- A slip ring rides on a robot's axle. This part keeps its outer half from turning, without carrying it.
- Datum: axle centre; x forward, y left, z up.
- Slip ring flange: from y = -2 to 0. It has a slot 2.4 mm wide, open at the rim, whose closed end is centred at x = -11.4, z = 14.6 (18.5 mm from the axle).
- Frame plate: 4 mm thick, top at z = 2, front edge at x = -16.5. A notch for the flange ends at y = 0.5. Two 2.2 mm holes lie at x = -25 and -19.5, y = 4.
- Keep clear: a hub turning inside 9.5 mm radius, and a battery from y = 8.
- The ring may run slightly out of true and must stay free to float.
- Load: if the ring seizes, 0.22 N m, or 12 N at the slot.
- Five a year, used indoors.

Since the ring must float, I hold it by a loose peg only. The peg is 1.8 mm in diameter in the 2.4 mm slot, 0.3 mm free on each side. It is 3.5 mm long: it crosses a 0.5 mm gap and the 2 mm flange and stands out 1 mm beyond.

With a seized ring, 12 N at the flange's middle acts 1.5 mm from the peg's root: 18 N mm on 0.57 mm³ is about 31 MPa. Sintered PA12 takes that, and powder printing makes peg and body in one piece without a tool.

The body is a 7 mm thick web that leans forward from the frame to a boss of 3.5 mm radius round the peg. It ends at y = 7.5, short of the battery, and stays 14 mm from the axle's centre.

Two thread-forming screws come up through the frame into 1.6 mm pilot holes, 6.5 mm deep, in the middle of the web. The peg's tip is chamfered to find the slot.

CAD program (CadQuery, mm):

```python
"""Ring bracket. x and z are from the axle's centre; y = 0 is the web's face toward the ring, which lies at y = 0.5 on the robot."""

import cadquery as cq
from math import acos, atan2, cos, hypot, radians, sin

PILOT_D = 1.6
PILOT_DEPTH = 6.5
LEAD_IN = 0.3
FRAME_T = 4
FRAME_FRONT = -16.5
NOTCH_PLAY = 0.5
FRAME_TOP = FRAME_T / 2
RING_SLOT_R = 18.5
RING_SLOT_ANGLE = 128
BRACKET_T, BRACKET_BACK, BRACKET_BACK_H, BRACKET_BOSS_D, BRACKET_SCREW_XS, BRACKET_SCREW_Y = 7, -28, 12, 7, (-25, -19.5), 4
BRACKET_GAP, RING_PEG_D, RING_PEG_L = NOTCH_PLAY, 1.8, 3.5
RING_PEG = (RING_SLOT_R * cos(radians(RING_SLOT_ANGLE)), RING_SLOT_R * sin(radians(RING_SLOT_ANGLE)))

# the web's front edge runs from the frame's corner tangent to the boss
boss_r = BRACKET_BOSS_D / 2
dx, dz = FRAME_FRONT - RING_PEG[0], FRAME_TOP - RING_PEG[1]
tangent_angle = atan2(dz, dx) + acos(boss_r / hypot(dx, dz))
tangent_point = (RING_PEG[0] + boss_r * cos(tangent_angle), RING_PEG[1] + boss_r * sin(tangent_angle))

web = (
    cq.Workplane("XZ")
    .moveTo(RING_PEG[0], RING_PEG[1] + boss_r)
    .threePointArc((RING_PEG[0] + boss_r, RING_PEG[1]), tangent_point)
    .lineTo(FRAME_FRONT, FRAME_TOP)
    .lineTo(BRACKET_BACK, FRAME_TOP)
    .lineTo(BRACKET_BACK, FRAME_TOP + BRACKET_BACK_H)
    .lineTo(BRACKET_BACK + BRACKET_BOSS_D, RING_PEG[1] + boss_r)
    .close()
    .extrude(-BRACKET_T)
)

peg = (
    cq.Workplane("XZ")
    .center(*RING_PEG)
    .circle(RING_PEG_D / 2)
    .extrude(RING_PEG_L)
    .faces("<Y")
    .chamfer(LEAD_IN)
)

pilots = (
    cq.Workplane("XY", origin=(0, 0, FRAME_TOP))
    .pushPoints([(x, BRACKET_SCREW_Y - BRACKET_GAP) for x in BRACKET_SCREW_XS])
    .circle(PILOT_D / 2)
    .extrude(PILOT_DEPTH)
)

result = web.union(peg).cut(pilots)
```
